Loose cases stacked on a pallet must not fall back through the forklift's backrest into the mast. The frame exists already: a bow whose top bar has its underside 1,327 mm above the floor, and a lower rail whose top is at 810 mm. Both are 50 mm deep from front to rear, and the opening between the bow's legs is 910 mm wide. Five uprights will fill it at equal spacing. Design the upright.

The smallest case is 200 mm wide. In an emergency stop with the forks tilted back, the stack pushes backwards with 1.8 kN; a narrow stack may put all of that on the middle of one upright. It rides up with the forks, so keep it light. 1,000 a year.

The push comes from the front, so a light upright is thin across the truck and deep from front to rear. That is a flat bar on edge: S235, 8 mm wide and 50 mm deep, as deep as the frame it stands in.

It is sawn to 517 mm, the height between rail and bow, and welded at both ends. With 1.8 kN in the middle it bends with 233 N·m, which is 70 MPa on edge. Turned flat to the load it would see about 440 MPa and stay bent.

Five of them divide the 910 mm into openings of 144 to 148 mm, so a 200 mm case can't pass. Together they weigh about 8 kg. At 1,000 a year the part stays a plain sawn length: no holes, no bevels, and no wrong way up.

The part in CadQuery (millimetres):

```python
"""Backrest slat."""

import cadquery as cq

BACKREST_X = 418
BACKREST_W = 50
BACKREST_T = 8
BACKREST_TOP = 1335
BACKREST_RAIL_Z = 810

result = (
    cq.Workplane("XY", origin=(BACKREST_X, 0, BACKREST_RAIL_Z))
    .box(
        BACKREST_W,
        BACKREST_T,
        BACKREST_TOP - BACKREST_T - BACKREST_RAIL_Z,
        centered=(False, True, False),
    )
)
```
